The rotating axle of a 400 W servo motor. Positions run rearward from the mounting face.

- Pulley: 14 mm bore, from -30; key DIN 6885 A 5 x 5 x 16 centred at -17; M5 end screw.
- Seal lip for a 15 mm shaft, near 6.4.
- Front bearing, 15 mm bore, 9.5 to 18.5, fitted from the front over the seal's track; it takes thrust both ways, with a DIN 471 15 x 1 ring before it.
- Rotor core and two end rings, 17 mm bore, 26.5 to 77.5, fitted from the rear.
- Rear bearing, 12 mm bore, 89 to 97.
- Encoder hub, 6 mm bore, from 99.5, with a set screw at 103.5.
- Loads: 180 N radial at -17, 90 N axial, 3.81 N m; 5000 rpm.
- 30,000 a year.

Bearings, rings, rotor core and hub slide on from the ends, so the diameters fall both ways from a 19.5 mm collar between front bearing and rotor. The collar is the stop for both.

C45 is strong enough. Bending at the retaining ring's groove is 180 N × 26.5 mm on 14.3 mm diameter, 17 MPa before the notch. At the undercut before the collar it is at most 180 N × 31 mm on 14.6 mm, 18 MPa, again before the notch. Torsion on the 11 mm left under the keyway is about 15 MPa.

The shaft is turned from both ends, milled for the key and ground between centres. No wheel can grind a seat into a sharp corner at its shoulder: its rounded edge would leave metal there that can hold a bearing off its stop. So the seats that end at 18.5, 26.5 and 89 each have a turned undercut beside the shoulder, 1 mm wide and 0.2 mm deep. The one at 26.5 lies under the front end ring, so the rotor core keeps its whole grip. Bearing seats are 0.005 mm over their bores. The rotor seat is 17.04 mm, so its press fit carries the torque. The seal's land is 14.9 mm, and the front bearing passes over it without scratching the lip's track. At 5000 rpm the lip runs at 3.9 m/s and needs at least 45 HRC, while untreated C45 has about 200 HB, under 20 HRC, so the lip would wear a groove and leak. The land is therefore induction-hardened to 50 to 55 HRC, at least 0.5 mm deep, before it is ground.

The front centre leads into the M5 thread. A 0.5 mm flat on the rear stub takes the set screw, so its burr can't jam the hub.

The part in build123d (millimetres):

```python
"""Shaft. The key looks along x."""

import math
from build123d import *

FRONT_BEARING, FRONT_BEARING_Z = (15, 32, 9, 20.4), 9.5  # 6002-2RS C3, locates the shaft
REAR_BEARING, REAR_BEARING_Z = (12, 28, 8, 17.1), 89     # 6001-2RS C3, floats
FRONT_SEAT_END = FRONT_BEARING_Z + FRONT_BEARING[2]
SHAFT_CLIP_D, SHAFT_CLIP_T = 14.3, 1    # DIN 471 15 x 1
CLIP_PLAY = 0.1
SEAT_FIT, PRESS_FIT = 0.005, 0.04       # interference on the ground shaft: bearings (k5); rotor core and balance rings
CORE_Z = 29.5
SHAFT_D, SHAFT_OUT, STEP_Z = 14, 30, -3   # 14 h6
KEY_W = 5
KEY_L = 16
KEY_Z = -17
KEYWAY_DEPTH = 3
KEYWAY_W = KEY_W - 0.02       # P9
END_THREAD, END_THREAD_L, END_DRILL_L, CENTRE_D = 5, 12.5, 17, 8.1  # DIN 332 D M5
SEAL_LAND_D, SEAL_LAND_TO = 14.9, 7.3  # the low end of h11: the bearing passes the lip's track without touching it; induction-hardened to 50 to 55 HRC
COLLAR_D, CORE_SEAT_D, CORE_SEAT_END_Z, NECK_D, REAR_CENTRE_D = 19.5, 17, 79, 15, 2.5
UNDERCUT_W, UNDERCUT_DEPTH, UNDERCUT_R = 1, 0.2, 0.15  # the grinding wheel runs out in it, beside the shoulder
STUB_D, STUB_Z, STUB_L, STUB_FLAT, STUB_FLAT_L = 6, 99.5, 8, 0.5, 4
BALANCE_T = 3
PITCH = {2.5: 0.45, 3: 0.5, 5: 0.8}
HUB_PLAY = 0.02
SET_SCREW_AT = 4
HANGING = (Align.CENTER, Align.CENTER, Align.MAX)


def tan(degrees):
    return math.tan(math.radians(degrees))


def outline(corners, plane=Plane.XY):
    """A sketch through the corners, rounded where they have a radius."""
    with BuildSketch(plane) as sketch:
        Polygon(*[c[:2] for c in corners], align=None)
        for x, y, radius in (c for c in corners if len(c) > 2):
            fillet(sketch.vertices().sort_by_distance((x, y, 0))[0], radius)
    return sketch.sketch


def half_section(*corners):
    """A sketch of (radius, z) corners, to be revolved about z."""
    return outline(corners, Plane.XZ)


def drilled(d, depth, thread=None, thread_depth=0):
    """A blind hole from z = 0 downward with its drill point; a thread is plain, at its major diameter."""
    mouth = [(thread / 2, 0), (thread / 2, -thread_depth), (d / 2, -thread_depth)] if thread else [(d / 2, 0)]
    with BuildPart() as hole:
        revolve(half_section((0, 0), *mouth, (d / 2, -depth), (0, -depth - d / 2 / tan(59))), Axis.Z)
    return hole.part


COLLAR_END_Z = CORE_Z - BALANCE_T
SHAFT_STEPS = [(SHAFT_D, -SHAFT_OUT, STEP_Z), (SEAL_LAND_D, STEP_Z, SEAL_LAND_TO), (FRONT_BEARING[0] + SEAT_FIT, SEAL_LAND_TO, FRONT_SEAT_END),
               (COLLAR_D, FRONT_SEAT_END, COLLAR_END_Z), (CORE_SEAT_D + PRESS_FIT, COLLAR_END_Z, CORE_SEAT_END_Z), (NECK_D, CORE_SEAT_END_Z, REAR_BEARING_Z),
               (REAR_BEARING[0] + SEAT_FIT, REAR_BEARING_Z, STUB_Z), (STUB_D - HUB_PLAY, STUB_Z, STUB_Z + STUB_L)]  # diameter, from, to
COLLAR = 3                    # the largest step
SHAFT_CHAMFERS = [(0.8, 0.8), ((SEAL_LAND_D - SHAFT_D) / 2, 0.9), ((SHAFT_STEPS[2][0] - SEAL_LAND_D) / 2, 0.3), *[(c, c) for c in (0.3, 0.5, 0.3, 0.5, 0.4)]]


def shaft_contour():
    """From the tip to the rear; each step is chamfered on the side that parts are pushed on from, the collar on both."""
    corners = []
    for k, ((d, start, end), (high, long)) in enumerate(zip(SHAFT_STEPS, SHAFT_CHAMFERS)):
        corners += [(d / 2 - high, start), (d / 2, start + long)] if k <= COLLAR else [(d / 2, start)]
        corners += [(d / 2, end - long), (d / 2 - high, end)] if k >= COLLAR else [(d / 2, end)]
    return [c for c, before in zip(corners, [(0, 0), *corners]) if math.dist(c, before) > 0.01]


clip = FRONT_BEARING_Z - SHAFT_CLIP_T - CLIP_PLAY
with BuildPart() as shaft:
    revolve(half_section((0, -SHAFT_OUT), *shaft_contour(), (0, STUB_Z + STUB_L)), Axis.Z)
    revolve(half_section((SHAFT_CLIP_D / 2, clip), (COLLAR_D, clip), (COLLAR_D, FRONT_BEARING_Z), (SHAFT_CLIP_D / 2, FRONT_BEARING_Z)), Axis.Z, mode=Mode.SUBTRACT)
    # Undercuts of the front bearing's, the rotor's and the rear bearing's seat
    for seat, shoulder, way in ((2, FRONT_SEAT_END, -1), (4, COLLAR_END_Z, 1), (6, REAR_BEARING_Z, 1)):
        root, end = SHAFT_STEPS[seat][0] / 2 - UNDERCUT_DEPTH, shoulder + way * UNDERCUT_W
        revolve(half_section((root, shoulder, UNDERCUT_R), (COLLAR_D, shoulder), (COLLAR_D, end), (root, end, UNDERCUT_R)), Axis.Z, mode=Mode.SUBTRACT)
    with Locations(Pos(0, 0, -SHAFT_OUT) * Rot(180, 0, 0)):
        add(drilled(END_THREAD - PITCH[END_THREAD], END_DRILL_L, END_THREAD, END_THREAD_L), mode=Mode.SUBTRACT)
        Cone(0, CENTRE_D / 2, CENTRE_D / 2 / tan(30), align=HANGING, mode=Mode.SUBTRACT)
    with Locations((0, 0, STUB_Z + STUB_L)):
        Cone(0, REAR_CENTRE_D / 2, REAR_CENTRE_D / 2 / tan(30), align=HANGING, mode=Mode.SUBTRACT)
    with BuildSketch(Plane.YZ.offset(SHAFT_D / 2 - KEYWAY_DEPTH)):
        with Locations((0, KEY_Z)):
            SlotOverall(KEY_L, KEYWAY_W, rotation=90)
    extrude(amount=SHAFT_D, mode=Mode.SUBTRACT)
    with Locations((STUB_D / 2 - STUB_FLAT, 0, STUB_Z + SET_SCREW_AT)):
        Box(STUB_D, STUB_D, STUB_FLAT_L, align=(Align.MIN, Align.CENTER, Align.CENTER), mode=Mode.SUBTRACT)  # for the hub's set screw

result = shaft.part
```
